Please design the floor of a battery cabinet's upper module, which also closes the module below. Coordinates in mm run from the module's centre, x to the right, y to the rear, heights from its underside.

- Load: a 590 N cell stack, on M8 screws at x ±256, y -154 and 196.
- Three cross channels, 70 wide, support it at height 19.5, at y -154, 21 and 196.
- Side walls are 647 apart inside. Corner posts leave 588 across and 539 front to back. The rear wall's inner face is at y 280, its side flanges reach forward to y 266.5 and stand 585 apart inside, the cabinet front at -287.5, the flap's edge at height 23.5.
- Grommet necks: 40 at x -85, -30, 90 and 152.5, y -241; 20 at (50, -244); oblong 110 x 32 at (±95, 252).
- M6 tie screws at (±309.5, -246); cable bridge, M5, at (-71.5, -209) and (-43.5, -209); M5 earth stud at (-225, -210).

Dry room. 10,000 a year, without a large press.

One sheet can carry the stack, close the front below the flap and join three walls. It is 1.5 mm DC01 steel, laser-cut because of its many openings, then folded. It is powder-coated only after welding, because spot welds and weld nuts need bare steel.

The deck's top lies at 21 mm, directly on the channels. Their edges are 175 - 70 = 105 mm apart, so the thin sheet has only short spans to bridge.

In front it folds down 21 mm as a sill, which leaves 2.5 mm below the flap, and a 10 mm return stiffens the sill's lower edge. The sill is 588 mm wide, to meet both posts.

At the sides and rear it folds up 15 mm above the deck, which gives flat laps for spot welds to the walls. The side laps are 524 mm long and so fit between posts 539 mm apart.

The stack's holes are 10.5 mm, for M8 weld nuts underneath: the screws can then be driven from above. The tie screws have 7.5 mm holes, 1.5 mm over their thread, to take up the scatter between modules.

CAD program (build123d, mm):

```python
"""Upper floor."""

from build123d import *

WIDTH = 650
DEPTH = 575
FRONT_Y = -DEPTH / 2
SHEET = 1.5
RELIEF = 4  # the rear lap stops this far short of each post, clear of the rear wall's side flanges
POST_W = 31
SILL_H = 21
SILL_RETURN = 10
LAP = 15
OPENING = WIDTH - 2 * POST_W
REAR_Y = DEPTH / 2 - 6
FLOOR_WING = 524  # length of the floor's side flanges
ENTRY_L = 120
ENTRY_W = 42
ENTRY_X = 95
ENTRY_Y = 252
ENTRY_LIP = 5
FOOT_X = WIDTH / 2 - POST_W / 2
TIE_SCREW_Y = -246  # two screws M6 behind the flap draw the modules together
TIE_HOLE = 7.5
TIE_SCREWS = [(x, TIE_SCREW_Y) for x in (-FOOT_X, FOOT_X)]
STACK_Y = 21
CELLS = 8
CELL_T = 59
PAD_T = 2
BOARD_T = 1
CELL_PITCH = CELL_T + PAD_T
CELL_X = [(k - (CELLS - 1) / 2) * CELL_PITCH for k in range(CELLS)]
CELLS_END = CELL_X[-1] + CELL_T / 2
PLATE_X = CELLS_END + PAD_T + BOARD_T
PLATE_LINE = 10  # from the inner face to the line of all its screws
STACK_SCREW_Y = 175
STACK_SCREWS = [(s * (PLATE_X + PLATE_LINE), y) for s in (-1, 1) for y in (-STACK_SCREW_Y, STACK_SCREW_Y)]
TERMINAL_X = CELL_X[-1]
FUSE_PITCH = 61
SHUNT_PITCH = 60
B_MINUS_X, P_PLUS_X, B_PLUS_X = -145, -30, 90
P_MINUS_X = B_MINUS_X + SHUNT_PITCH
BOND_M = 5
BOND_X = -225
BOND_Y = -210
RISERS = (TERMINAL_X - FUSE_PITCH, B_PLUS_X, P_PLUS_X, P_MINUS_X)  # series cable, return cable and the two inverter cables
POWER_HOLES, POWER_HOLE_D = [(x, -241) for x in RISERS], 40  # behind the sweep of the flap's heel
DATA_HOLE = (50, -244)
DATA_HOLE_D = 20
SPAN_X = (P_MINUS_X + P_PLUS_X) / 2
SPAN_LEG = -199
SPAN_SCREWS = [(SPAN_X + x, SPAN_LEG - 10) for x in (-14, 14)]
CLINCH = {3: (4.2, 6.3, 1.5), 4: (5.4, 7.9, 2), 5: (6.4, 8.7, 2), 6: (8.7, 11, 4)}  # hole, body, height
WELD_NUT_HOLE = 10.5


def folded(plane, points, t, radii=None):
    """Section of sheet with bends of those radii, or of t. The points lie on one face; the metal is to their left."""
    path = [Vector(*p) for p in points]
    ways = [(b - a).normalized() for a, b in zip(path, path[1:])]
    lefts = [Vector(-w.Y, w.X) * t for w in ways]
    other = [p + n for p, n in zip(path, [lefts[0], *((a + b) / (1 + a.dot(b) / t**2) for a, b in zip(lefts, lefts[1:])), lefts[-1]])]
    with BuildSketch(plane) as section:
        Polygon(*path, *other[::-1], align=None)
        for k, r in enumerate(radii or [t] * (len(path) - 2), 1):
            outer, inner = (path[k], other[k]) if ways[k - 1].cross(ways[k]).Z > 0 else (other[k], path[k])
            fillet(section.vertices().sort_by_distance(outer)[0], r + t)
            fillet(section.vertices().sort_by_distance(inner)[0], r)
    return section.sketch


def holes(plane, points, d):
    with BuildSketch(plane) as sketch:
        with Locations(*points):
            Circle(d / 2)
    return sketch.sketch


def entries(plane):
    """The two oblong cable entries by the rear wall."""
    with BuildSketch(plane) as sketch:
        with Locations((-ENTRY_X, ENTRY_Y), (ENTRY_X, ENTRY_Y)):
            SlotOverall(ENTRY_L - 2 * ENTRY_LIP, ENTRY_W - 2 * ENTRY_LIP)
    return sketch.sketch


def about(centre, points):
    return [(centre[0] + x, centre[1] + y) for x, y in points]


own_holes = [(POWER_HOLES, POWER_HOLE_D), ([DATA_HOLE], DATA_HOLE_D), (TIE_SCREWS, TIE_HOLE), (SPAN_SCREWS, CLINCH[5][0])]

x, rear = WIDTH / 2 - SHEET, REAR_Y - SHEET
top = Plane.XY.offset(SILL_H)
with BuildPart() as floor:
    sill = [(0, SILL_H), (FRONT_Y, SILL_H), (FRONT_Y, 0), (FRONT_Y + SILL_RETURN, 0)]
    extrude(folded(Plane.YZ, sill, SHEET), OPENING / 2, both=True)
    back = [(0, SILL_H - SHEET), (rear, SILL_H - SHEET), (rear, SILL_H + LAP)]
    extrude(folded(Plane.YZ, back, SHEET), OPENING / 2 - RELIEF, both=True)
    wings = [(-x, SILL_H + LAP), (-x, SILL_H - SHEET), (x, SILL_H - SHEET), (x, SILL_H + LAP)]
    extrude(folded(Plane.XZ, wings, SHEET), FLOOR_WING / 2, both=True)
    extrude(entries(top), -SHEET, mode=Mode.SUBTRACT)
    for points, d in [(about((0, STACK_Y), STACK_SCREWS), WELD_NUT_HOLE), ([(BOND_X, BOND_Y)], BOND_M), *own_holes]:
        extrude(holes(top, points, d), -SHEET, mode=Mode.SUBTRACT)

result = floor.part
```
